Where the lead leaves a small servo, it needs protection against pulling and sharp bending. The datum is the outer face of the case's end wall.

- Lead: three wires side by side, each 1.2 mm across, their centres 1.6 mm above the notch's floor
- Case: wall 1 mm thick, with a notch 5.2 mm wide and 3 mm high; the bottom cover, fitted last, forms its floor
- A circuit board begins 2.4 mm behind the datum
- A pull on the lead must not reach the solder joints on that board
- Keep what stands outside short: at most 4 mm, as the servo has to pass through a tight tray
- Dust, grease, vibration and repeated flexing
- One per servo, 30,000 a year

The cover closes the notch, so the relief can be trapped there without glue. Its neck is 5.6 x 3.4 mm in a notch of 5.2 x 3 mm, and closing the case squeezes it 0.4 mm both ways. That presses it onto the wires and shuts the gap to dust.

Oil-resistant NBR suits the grease nearby and is soft enough to squeeze by hand.

The wires run through a slot of 3.4 x 1.0 mm, 0.2 mm smaller than they are in each direction, so they are gripped even before assembly. A flange on each side of the wall, 7 mm wide, overlaps the notch by 0.9 mm per side and stops the relief from moving either way. The inner one ends 0.4 mm short of the board.

Outside, a tapered nose carries the wires on to 3.4 mm from the wall and moves their bend away from its edge. A slide in the press mould forms the slot.

The model, in FreeCAD:

```python
"""Strain relief. X runs into the case from the outer face of its wall; the wires lie on z = 0."""

import math

import FreeCAD as App
import Part
from FreeCAD import Vector

PLAY = 0.1  # beside each moulded face
WALL = 1
LOW_SEAM = 1.8
EDGE_R = 0.3
WIRE_D = 1.2
LEAD_Z = 3.4
RELIEF_FLANGE, RELIEF_INNER, RELIEF_NOTCH, RELIEF_NOSE = (7, 4), (7, 3.4), (5.2, 3), (5.4, 2.8)  # width, height
RELIEF_CORNER, RELIEF_BEAD = 0.8, 0.5
RELIEF_SQUEEZE, WIRE_GRIP = 0.4, 0.2  # its neck is so much larger than the notch, its slot so much smaller than the wires
RELIEF_SLOT = 3 * WIRE_D - WIRE_GRIP, WIRE_D - WIRE_GRIP
RELIEF_FLANGE_T, RELIEF_INNER_T, RELIEF_OUT = 1.3, 0.9, 3.4


def rounded_rectangle(x, width, height, radius, z=0):
    """Wire across X, centred on y = 0 and the given z."""
    y, h = width / 2 - radius, height / 2 - radius
    arcs = []
    for i, (cy, cz) in enumerate(((y, h), (-y, h), (-y, -h), (y, -h))):
        angles = [math.radians(90 * i + a) for a in (0, 45, 90)]
        arcs.append([Vector(x, cy + radius * math.cos(a), z + cz + radius * math.sin(a)) for a in angles])
    edges = []
    for i, points in enumerate(arcs):
        edges.append(Part.Arc(*points).toShape())
        edges.append(Part.LineSegment(points[2], arcs[(i + 1) % 4][0]).toShape())
    return Part.Wire(edges)


def fillet_outer_end(shape, x, radius):
    return shape.makeFillet(radius, [e for e in shape.Edges if abs(e.CenterOfMass.x - x) < 1e-4])


sole, inner = LOW_SEAM - LEAD_Z, WALL + PLAY

flange = Part.Face(rounded_rectangle(-RELIEF_FLANGE_T, *RELIEF_FLANGE, RELIEF_CORNER)).extrude(Vector(RELIEF_FLANGE_T, 0, 0))
relief = fillet_outer_end(flange, -RELIEF_FLANGE_T, RELIEF_BEAD)

for (width, height), squeeze, start, length in ((RELIEF_NOTCH, RELIEF_SQUEEZE, 0, inner), (RELIEF_INNER, 0, inner, RELIEF_INNER_T)):
    profile = rounded_rectangle(start, width + squeeze, height + squeeze, EDGE_R, sole + height / 2)
    relief = relief.fuse(Part.Face(profile).extrude(Vector(length, 0, 0)))

taper = (RELIEF_OUT - RELIEF_FLANGE_T) * math.tan(math.radians(4))
nose_width, nose_height = RELIEF_NOSE
nose = Part.makeLoft([
    rounded_rectangle(-RELIEF_OUT, nose_width - 2 * taper, nose_height - 2 * taper, RELIEF_CORNER - taper),
    rounded_rectangle(-RELIEF_FLANGE_T, nose_width, nose_height, RELIEF_CORNER),
], True, True)
relief = relief.fuse(fillet_outer_end(nose, -RELIEF_OUT, EDGE_R)).removeSplitter()

slot_width, slot_height = RELIEF_SLOT
r = slot_height / 2
y = slot_width / 2 - r
slot = Part.Wire([
    Part.LineSegment(Vector(-RELIEF_OUT, -y, -r), Vector(-RELIEF_OUT, y, -r)).toShape(),
    Part.Arc(Vector(-RELIEF_OUT, y, -r), Vector(-RELIEF_OUT, y + r, 0), Vector(-RELIEF_OUT, y, r)).toShape(),
    Part.LineSegment(Vector(-RELIEF_OUT, y, r), Vector(-RELIEF_OUT, -y, r)).toShape(),
    Part.Arc(Vector(-RELIEF_OUT, -y, r), Vector(-RELIEF_OUT, -y - r, 0), Vector(-RELIEF_OUT, -y, -r)).toShape(),
])
relief = relief.cut(Part.Face(slot).extrude(Vector(2 * RELIEF_OUT, 0, 0))).removeSplitter()

result = relief
Part.show(result)
```
